While the engine cranks, this contact takes battery voltage from the solenoid's moving copper disc to the ignition tab. It is held to the ceiling of the switch chamber by a rivet that needs a 3.1 mm hole, 19 mm from the axis and at 45 degrees to the line of the two main studs. A pocket of the part's own flat outline, with 0.15 mm of play all round, is sunk into the ceiling by the part's thickness: it keeps the part from turning and sets the foot's lower face flush with the ceiling. The disc is 26 mm across and centred on the axis. It rests 3.5 mm below the ceiling and rises until it meets the studs' heads, 1 mm below the ceiling; the part must touch it earlier. The heads are 12.5 mm square, 14.5 mm either side of the axis, and a spring's pocket of 12.2 mm lies in the middle. The disc is pushed up with 24 N, of which little may be lost. A few amperes flow. The yearly need is 100,000.

The disc must press past this contact on every start, so it is a spring: phosphor bronze strip, 0.4 mm thick and 4 mm wide, cut and bent in a progressive die.

From the rivet it runs 18.5 mm, aimed about 30 degrees off the radius. That takes it past the middle pocket with 1.4 mm to spare and keeps it over 3 mm from both heads, while its tip lies well inside the disc's edge.

The foot is flat for 4.5 mm; then a 7.5 degree bend of 2 mm radius lets the tip hang 1.8 mm below the ceiling. The disc meets it 0.8 mm before the heads. Bent back by 0.8 mm over about 14 mm of length, it pushes with only some 2 N of the disc's 24, and is stressed to about 280 MPa, which spring-hard bronze bears. Round the rivet the foot widens to 5 mm, leaving 0.95 mm beside the hole.

CAD program (FreeCAD, mm):

```python
"""Bypass leaf.

The origin is the rivet hole's centre on the foot's lower face, which is flush with the ceiling; z points up, away from the disc.
"""

import FreeCAD as App
import Part
from FreeCAD import Vector
from math import radians

RIVET_HOLE = 3.1
K_FACTOR = 0.4
LEAF_T = 0.4
LEAF_W = 4
LEAF_L = 18.5
LEAF_PAD = 5
LEAF_FOOT = 4.5
LEAF_SET = 7.5
LEAF_BEND_R = 2


def allowance(angle, t, radius):
    return radians(abs(angle)) * (radius + K_FACTOR * t)


def upright_edges(shape, y_min, y_max):
    return [
        e for e in shape.Edges
        if abs(e.tangentAt(e.FirstParameter).z) > 0.99
        and y_min < e.CenterOfMass.y < y_max
    ]


# The flat foot, with the rivet hole in its pad
outline = [
    Vector(LEAF_PAD / 2, -LEAF_PAD / 2, 0),
    Vector(LEAF_PAD / 2, 2.5, 0),
    Vector(LEAF_W / 2, 4, 0),
    Vector(LEAF_W / 2, LEAF_FOOT, 0),
    Vector(-LEAF_W / 2, LEAF_FOOT, 0),
    Vector(-LEAF_W / 2, 4, 0),
    Vector(-LEAF_PAD / 2, 2.5, 0),
    Vector(-LEAF_PAD / 2, -LEAF_PAD / 2, 0),
]
foot = Part.Face(Part.makePolygon(outline + outline[:1])).extrude(Vector(0, 0, LEAF_T))
foot = foot.makeFillet(1, upright_edges(foot, 2, 4.2))
foot = foot.makeFillet(2.3, upright_edges(foot, -LEAF_PAD, -LEAF_PAD / 2 + 0.1))
foot = foot.cut(Part.makeCylinder(RIVET_HOLE / 2, LEAF_T + 2, Vector(0, 0, -1)))

# The bend, down from the end of the foot
bend_centre = Vector(0, LEAF_FOOT, -LEAF_BEND_R)
section = [
    Vector(-LEAF_W / 2, LEAF_FOOT, 0),
    Vector(LEAF_W / 2, LEAF_FOOT, 0),
    Vector(LEAF_W / 2, LEAF_FOOT, LEAF_T),
    Vector(-LEAF_W / 2, LEAF_FOOT, LEAF_T),
]
knee = Part.Face(Part.makePolygon(section + section[:1])).revolve(
    bend_centre, Vector(-1, 0, 0), LEAF_SET
)

# The straight leaf beyond the bend
leaf_length = LEAF_L - LEAF_FOOT - allowance(LEAF_SET, LEAF_T, LEAF_BEND_R)
leaf = Part.makeBox(LEAF_W, leaf_length, LEAF_T, Vector(-LEAF_W / 2, LEAF_FOOT, 0))
leaf = leaf.makeFillet(1, upright_edges(leaf, LEAF_FOOT + 1, LEAF_L))
leaf.rotate(bend_centre, Vector(1, 0, 0), -LEAF_SET)

result = foot.fuse(knee).fuse(leaf).removeSplitter()
Part.show(result)
```
